Fixed base of a table-mounted robot arm, indoors. Origin: first axis at the table; z up, y rearward, mm.
- Table: M12 threads, 160 square; 6 mm locating pins at x ±92, y −60.
- Reducer: Ø142, seated at z 209; twelve M5×40 screws on a 132 circle through its 26 ring. Below it a 58×7 bearing, then a 55×5 seal on a 45 shaft.
- Motor: 80 square, axis y 149.6, hanging 144 below z 161. Its plate takes M6 screws at x ±49, y 137.6 and 161.6.
- Shoulder turns above z 251. At zero, a 5 mm gauge pin fits along notches in both at y 88.
- Connector plate: 112×176, on y 236, centred at z 116; M4 at x ±50, z 38, 116, 194.
- Hood on z 210: M4 at x ±54, y 103 and 227.
- Bottom plate: Ø146×2, four M4 on a 134 circle.
- Harness spacers: M4, x ±33, y −27, hanging from z 195.
- Stop blocks: M8 pairs, z 238, ±7° about ±120° and ±150° from the front.
- Peaks: 395 N m about the axis, about 800 N m tipping at the table.
- 800 a year.

A column for the reducer and a box for the motor want one hollow body, so I sand cast it upright in A356 and mill only the seats. The column's wall is about 9 mm.

- Four corner pads stand 8 mm below the foot plate. Only they touch the table, so the whole underside needn't be faced. Tipping over a corner, the peak puts 800 / 0.226 = 3.5 kN on one bolt.
- Round the reducer the column is 176 mm across, which leaves 17 mm of wall. That takes blind M8 threads 11 mm deep for the stop blocks without breaking into the seat.
- The reducer's screws go 40 − 26 = 14 mm into the casting, 2.8 diameters, because cast aluminium is soft.
- Bearing and seal sit in one stepped bore below the reducer, cut from above in the same set-up, so they share its axis.
- Two ledges 12 mm thick carry the motor plate, and the motor hangs between them.
- The box's core is 117 mm wide below the ledges as well as above. It is straight and the outside has draft, so the side walls shrink upward, from 8.6 mm at the floor to 5.8 under the ledges and 4.5 at the top. A 123 mm core below the ledges would leave only 2.8 mm there, and sand-cast A356 wants about 4.

The model, in build123d:

```python
"""Base."""

import functools
import math
from collections import namedtuple
from build123d import *

UPPER_ARM = 400
FOREARM = 400
DRAFT = 1.2
STOCK = 2.5
SLOPE = math.tan(math.radians(DRAFT))
FOOT, FOOT_HIGH, FOOT_BOLTS, LUG, ARCH = 204, 19, 160, 52, 8
COLUMN_R, BASE_TOP, BASE_WALL, BOX_FLOOR = 88, 250, 9, 5
BOX_HALF, BOX_REAR, BOX_TOP = 63, 236, 210  # half width, rear face and top of the rear box
SHOULDER_FACE = 89
SHOULDER_LEAN = 32
J1_STOP_ANGLES, J1_STOP_SPREAD, J1_STOP_Z = (120, 150, -120, -150), 7, 238  # pairs of M8 threads in the column for the cell's stop blocks
ARM_FACE = 81
J3_MOTOR_BACK = 18
FOREARM_FACE = 41
PITCH = {3: 0.5, 4: 0.7, 5: 0.8, 6: 1, 8: 1.25, 10: 1.5, 12: 1.75, 16: 1.5}  # M16 is a fine thread
CLEAR = {3: 3.4, 4: 4.5, 5: 5.5, 6: 6.6, 8: 8.4, 10: 10.5, 12: 13.5}
BEARINGS = {"684": (4, 9, 4), "688": (8, 16, 5), "6900": (10, 22, 6), "6001": (12, 28, 8), "6002": (15, 32, 9), "6003": (17, 35, 10),
            "6805": (25, 37, 7), "6806": (30, 42, 7), "6809": (45, 58, 7), "6810": (50, 65, 7), "6910": (50, 72, 12)}  # ISO 15: bore, outside, width
H7 = 0.008
Motor = namedtuple("Motor", "watts side corner pilot circle screw flange shaft plug stator brake encoder grams")
M1000 = Motor(1000, 80, 104, 70, 90, 6, 8, 19, "Motor plug", 88, 32, 24, (2150, 620, 680, 150))
M750 = Motor(750, 80, 104, 70, 90, 6, 8, 16, "Motor plug", 80, 32, 24, (1750, 500, 650, 150))
M400 = Motor(400, 60, 80, 50, 70, 5, 7, 14, "Small motor plug", 68, 30, 22, (950, 270, 380, 100))
M100 = Motor(100, 40, 54, 30, 46, 4, 6, 8, "Small motor plug", 44, 22, 16, (300, 80, 170, 50))
Hat = namedtuple("Hat", "size outside spline length ring outer_circle inner_circle screw cup mouth wave grams")
HAT32 = Hat(32, 142, 110, 44, 26, 132, 100, 5, 80, 53, 14, (1300, 1300))
HAT20 = Hat(20, 90, 70, 34, 21, 84, 62, 3, 50, 37, 9, (370, 340))
RING_SCREWS = 12
Belt = namedtuple("Belt", "pitch length width small large start")  # HTD; start: from the motor's face to the pulleys
BELTS = {"J1": Belt(5, 475, 20, 28, 42, 8), "J2": Belt(5, 415, 15, 25, 30, 9), "J3": Belt(5, 435, 12, 20, 25, 8),
         "J4": Belt(3, 201, 9, 25, 40, 5.5), "J5": Belt(3, 294, 6, 24, 24, 5), "J6": Belt(3, 399, 6, 24, 24, 5)}
Pulley = namedtuple("Pulley", "belt teeth bore outer key", defaults=(0, 0))  # outer: its recess is on the plain side (1) or on the rim's (-1); key: its length
PULLEYS = {"J1 motor pulley": Pulley(BELTS["J1"], BELTS["J1"].small, M1000.shaft, 1, 16), "J1 input pulley": Pulley(BELTS["J1"], BELTS["J1"].large, 45),
           "J2 motor pulley": Pulley(BELTS["J2"], BELTS["J2"].small, M750.shaft, 1, 12), "J2 input pulley": Pulley(BELTS["J2"], BELTS["J2"].large, 14, -1, 12),
           "J3 motor pulley": Pulley(BELTS["J3"], BELTS["J3"].small, M400.shaft, 1, 10), "J3 input pulley": Pulley(BELTS["J3"], BELTS["J3"].large, 12, -1, 10),
           "J4 motor pulley": Pulley(BELTS["J4"], BELTS["J4"].small, M100.shaft, 1, 6), "J4 input pulley": Pulley(BELTS["J4"], BELTS["J4"].large, 29),
           "Wrist motor pulley": Pulley(BELTS["J5"], BELTS["J5"].small, M100.shaft, 1, 6), "Wrist pulley": Pulley(BELTS["J5"], BELTS["J5"].large, 8, -1, 6)}
ZERO_PIN = 5
Roll = namedtuple("Roll", "hat face bearing seal bore pulley start sleeve way")
ROLLS = {"J1": Roll(HAT32, 209, "6809", (45, 55, 5), 36, PULLEYS["J1 input pulley"], 169, 34, 31), "J4": Roll(HAT20, 70, "6806", (30, 37, 4), 26, PULLEYS["J4 input pulley"], 43, 25, 22)}
DECK = 16
Plate = namedtuple("Plate", "motor thick long left right clip screw slots tongue", defaults=(0,))  # a tongue reaches past the driven pulley, to a third screw
PLATES = {"Large motor plate": Plate(M750, 6, 84, -57, 57, 61, 6, ((12, 49), (-12, 49), (-12, -49), (12, -49))),
          "J3 motor plate": Plate(M400, 5, 64, -46, 46, 49, 4, ((12, 40), (-12, 40), (-12, -40), (12, -40))),
          "J4 motor plate": Plate(M100, 4, 44, -20, 33, 90, 4, ((14, 27), (-4, 27), (73, 26)), 60),
          "Wrist motor plate": Plate(M100, 4, 44, -41, 41, 50, 3, ((12, 35), (-12, 35), (-12, -35), (12, -35)))}
BOTTOM_D = 146
BOTTOM_CIRCLE = 134
BOTTOM_HOLE = 122
BOTTOM_Z = 10
REAR_OPENING = (86, 158)
REAR_Z = 116
REAR_SCREWS = tuple((x, z) for x in (-50, 50) for z in (-78, 0, 78))
ANCHOR_SPOTS = ((33, 27), (-33, 27))
LOOP_WIDE = 54


def centres(b):
    """The centre distance at which a belt is taut."""
    free = b.length - b.pitch * (b.small + b.large) / 2
    return (free + math.sqrt(free**2 - 2 * (b.pitch * (b.large - b.small) / math.pi) ** 2)) / 4


def polar(r, angle):
    return r * math.cos(math.radians(angle)), r * math.sin(math.radians(angle))


def circle(d, count, start=0):
    return tuple(polar(d / 2, start + 360 * k / count) for k in range(count))


def corners(x, y):
    return (x, y), (-x, y), (-x, -y), (x, -y)


def level(z, way=1, y=0):
    """A face across the link at z that looks along it (1) or back (-1)."""
    return Plane((0, y, z), (way, 0, 0), (0, 0, way))


def side(x, y=0, z=0, way=None, along=(0, 1, 0)):
    """A face square to the pitch axis at x, which looks outward unless told otherwise."""
    return Plane((x, y, z), along, (way or math.copysign(1, x), 0, 0))


def radial(angle, r, z):
    """A face that looks outward from the link's axis."""
    return Plane((0, 0, z), (0, 0, 1), (*polar(1, angle), 0)).offset(r)


def back(y, z=0):
    """A face that looks along +y; its own x is the link's -x, its y the link's z."""
    return Plane((0, y, z), (-1, 0, 0), (0, 1, 0))


J1_MOTOR_Y, J1_LEDGE = centres(BELTS["J1"]), ROLLS["J1"].start - BELTS["J1"].start
J2_MOTOR = polar(centres(BELTS["J2"]), SHOULDER_LEAN - 90)
J3_MOTOR = (J3_MOTOR_BACK, UPPER_ARM - math.sqrt(centres(BELTS["J3"]) ** 2 - J3_MOTOR_BACK**2))
J4_MOTOR_Y, J4_MOTOR_Z = -centres(BELTS["J4"]), ROLLS["J4"].start - BELTS["J4"].start
J5_MOTOR_Z, J6_MOTOR_Z = FOREARM - centres(BELTS["J5"]), FOREARM - centres(BELTS["J6"])
TO_J2, TO_J3 = (0, -J2_MOTOR[0], -J2_MOTOR[1]), (0, -J3_MOTOR[0], UPPER_ARM - J3_MOTOR[1])
MOTOR_FACES = {"J1": Plane((0, J1_MOTOR_Y, J1_LEDGE), (0, -1, 0), (0, 0, 1)), "J2": side(SHOULDER_FACE, *J2_MOTOR, along=TO_J2),
               "J3": side(ARM_FACE, *J3_MOTOR, along=TO_J3), "J4": Plane((0, J4_MOTOR_Y, J4_MOTOR_Z), (0, 1, 0), (0, 0, 1)),
               "J5": side(FOREARM_FACE, 0, J5_MOTOR_Z, along=(0, 0, 1)), "J6": side(-FOREARM_FACE, 0, J6_MOTOR_Z, along=(0, 0, 1))}
BASE_HOOD_SCREWS = ((54, 103, -45), (-54, 103, -135), (54, BOX_REAR - 9, 45), (-54, BOX_REAR - 9, 135))


def turned(profile, on=Plane.XY):
    """A body of revolution about a plane's normal, through points (diameter, z)."""
    with BuildPart() as body:
        with BuildSketch(Plane.XZ):
            with BuildLine():
                Polyline([(d / 2, z) for d, z in profile], close=True)
            make_face()
        revolve(axis=Axis.Z)
    return body.part.moved(on.location)


def block(x0, x1, y0, y1, z0, z1):
    return Solid.make_box(abs(x1 - x0), abs(y1 - y0), abs(z1 - z0), Plane((min(x0, x1), min(y0, y1), min(z0, z1))))


def pad(on, long, wide, r, high, draft=DRAFT):
    """A drafted pad with round corners that stands on a plane."""
    with BuildPart() as body:
        with BuildSketch():
            RectangleRounded(long, wide, r)
        extrude(amount=high, taper=draft)
    return body.part.moved(on.location)


@functools.cache
def base_skin(stock=0):
    with BuildPart() as body:
        add(pad(level(ARCH), FOOT, FOOT, 12, FOOT_HIGH - ARCH, 2 * DRAFT))
        for x, y in corners((FOOT - LUG) / 2, (FOOT - LUG) / 2):
            add(pad(Plane((x, y, ARCH), (1, 0, 0), (0, 0, -1)), LUG, LUG, 12, ARCH + stock, 2 * DRAFT))
        root = 2 * (COLUMN_R + (BASE_TOP - FOOT_HIGH - 4) * SLOPE)
        add(turned([(0, FOOT_HIGH - 2), (root + 10, FOOT_HIGH - 2), (root + 3, FOOT_HIGH + 1), (root, FOOT_HIGH + 4), (2 * (COLUMN_R - stock * SLOPE), BASE_TOP + stock), (0, BASE_TOP + stock)]))
        spread = (BOX_TOP - ARCH) * SLOPE
        long = BOX_REAR + 1.5 + spread
        add(pad(level(ARCH, y=long / 2), 2 * (BOX_HALF + spread), long, 10, BOX_TOP - ARCH))
    return body.part


Bore = namedtuple("Bore", "kind face d depth spots", defaults=(((0, 0),),))
LEAD_IN = 0.5


def tap_drill(d):
    return round(d - PITCH[d], 2)


def pilot_hole(kind, d, depth):
    """Diameter and depth of what is drilled ahead of a reamer or a tap."""
    return (round(d - 0.2, 2), depth + 1) if kind == "ream" else (tap_drill(d), depth + 2 * PITCH[d])


@functools.cache
def hole_shape(kind, d, depth):
    if kind in ("tap", "ream"):
        core, deep = pilot_hole(kind, d, depth)
        return turned([(0, 0), (d, 0), (d, -depth), (core, -depth), (core, -deep), (0, -deep - core / 2 * math.tan(math.radians(20)))])
    mouth = [(d + 2 * LEAD_IN, 0), (d, -LEAD_IN)] if kind == "seat" else [(d, 0)]
    return turned([(0, 0), *mouth, (d, -depth), (0, -depth)])


def cut(holes):
    """Takes the holes out of the piece that is being built."""
    add([hole_shape(h.kind, h.d, h.depth).moved(h.face.location * Pos(spot[0], spot[1])) for h in holes for spot in h.spots], mode=Mode.SUBTRACT)


def ring_spots(hat):
    return circle(hat.outer_circle, RING_SCREWS, 180 / RING_SCREWS)


def ring_screw(hat):
    """The length of the screws through a reducer's outer ring: two and a half diameters or more go into the casting."""
    return 5 * math.ceil((hat.ring + 2.5 * hat.screw) / 5)


def reducer_pocket(hat, face, depth):
    floor = face.offset(-depth)
    return [Bore("seat", face, hat.outside, depth), Bore("tap", floor, hat.screw, ring_screw(hat) - hat.ring + 5 * PITCH[hat.screw], ring_spots(hat))]


def roll_input_holes(r, mouth):
    """A stepped bore: the bearing lies between its own shoulder and the flexspline, the seal below it."""
    _, outside, wide = BEARINGS[r.bearing]
    deep = wide + r.seal[2] + 1
    return [*reducer_pocket(r.hat, level(mouth), mouth - r.face), Bore("seat", level(r.face), outside + H7, wide), Bore("seat", level(r.face - wide), r.seal[1], deep - wide),
            Bore("sink", level(r.face - deep), r.seal[0] + 3, DECK + 1 - deep)]


def hood_bosses(face, spots, deep=13):
    return [pad(Plane(face.location * Pos(x, y, -deep) * Rot(0, 0, a) * Pos(6, 0)), 24, 12, 5.9, deep + 40, 0) for x, y, a in spots]


PRINT = 22


@functools.cache
def base_room():
    r = ROLLS["J1"]
    under, wide = r.face - DECK, 2 * (COLUMN_R - BASE_WALL)
    with BuildPart() as room:
        add(turned([(0, -PRINT), (BOTTOM_HOLE - 4, -PRINT), (BOTTOM_HOLE, ARCH), (BOTTOM_HOLE, FOOT_HIGH), (wide + 2, FOOT_HIGH), (wide + 9, FOOT_HIGH + 4), (wide + 2, under - 5), (wide - 8, under),
                    (r.seal[0] - 2, under), (r.seal[0] - 2, r.face + STOCK), (r.hat.outside - 2 * STOCK, r.face + STOCK), (r.hat.outside - 2 * STOCK, BASE_TOP),
                    (r.hat.outside - 2 * STOCK - 4, BASE_TOP + PRINT), (0, BASE_TOP + PRINT)]))
        floor, rear, half = ARCH + BOX_FLOOR, BOX_REAR - 8, BOX_HALF - 4.5
        add(pad(level(floor, y=(rear + 72) / 2), 2 * half, rear - 72, 6, 12, 0))
        add(pad(level(FOOT_HIGH + 5, y=(rear + 30) / 2), 2 * half, rear - 30, 6, under - FOOT_HIGH - 5, 0))
        add(pad(level(under - 1, y=(rear + 100) / 2), 2 * half, rear - 100, 6, BOX_TOP + 1 - under, 0))
        add(pad(level(BOX_TOP, y=(rear + 100) / 2), 2 * half, rear - 100, 6, PRINT, 3))
        add(pad(back(rear - 8, REAR_Z), *REAR_OPENING, 8, 8 + PRINT, 0))
        for s in (1, -1):
            add(block(s * (M1000.side / 2 + 2), s * 70, J1_MOTOR_Y - 24, J1_MOTOR_Y + 24, J1_LEDGE - 12, J1_LEDGE + STOCK), mode=Mode.SUBTRACT)
        add(hood_bosses(level(BOX_TOP), BASE_HOOD_SCREWS), mode=Mode.SUBTRACT)
    return room.part


FOOT_SPOTS = corners(FOOT_BOLTS / 2, FOOT_BOLTS / 2)
ANCHOR_FACE = level(ROLLS["J1"].face - DECK + 2, -1, -LOOP_WIDE)
J1_STOP_FACES = [radial(a + s * J1_STOP_SPREAD - 90, COLUMN_R + 0.4, J1_STOP_Z) for a in J1_STOP_ANGLES for s in (1, -1)]
LEDGE_CUT = (M1000.side / 2, BOX_HALF - 5, 34)  # from x, to x, half length
BASE_HOLES = [*roll_input_holes(ROLLS["J1"], BASE_TOP), Bore("tap", level(BOX_TOP), 4, 7, BASE_HOOD_SCREWS),
              Bore("tap through", MOTOR_FACES["J1"], 6, 12, PLATES["Large motor plate"].slots),
              Bore("drill", level(0, -1), CLEAR[12], FOOT_HIGH, FOOT_SPOTS),
              Bore("ream", level(0, -1), 6, FOOT_HIGH + 1, ((92, -60), (-92, -60))),  # locating holes
              Bore("sink", level(ARCH, -1), BOTTOM_D + 2, BOTTOM_Z - ARCH), Bore("tap through", level(BOTTOM_Z, -1), 4, FOOT_HIGH - BOTTOM_Z, circle(BOTTOM_CIRCLE, 4, 45)),
              Bore("sink", ANCHOR_FACE.offset(2), 10, 2, ANCHOR_SPOTS), Bore("tap", ANCHOR_FACE, 4, 9.5, ANCHOR_SPOTS),
              Bore("sink", level(BASE_TOP, 1, COLUMN_R), ZERO_PIN, 5), *(Bore("tap", face, 8, 11) for face in J1_STOP_FACES),
              Bore("tap through", back(BOX_REAR, REAR_Z), 4, 8, REAR_SCREWS)]

with BuildPart() as base:
    add(base_skin())
    add(block(-100, 100, BOX_REAR, 300, 0, 300), mode=Mode.SUBTRACT)
    add(base_room(), mode=Mode.SUBTRACT)
    for s in (1, -1):
        add(block(s * LEDGE_CUT[0], s * LEDGE_CUT[1], J1_MOTOR_Y - LEDGE_CUT[2], J1_MOTOR_Y + LEDGE_CUT[2], J1_LEDGE, J1_LEDGE + 5), mode=Mode.SUBTRACT)
    cut(BASE_HOLES)

result = base.part
```
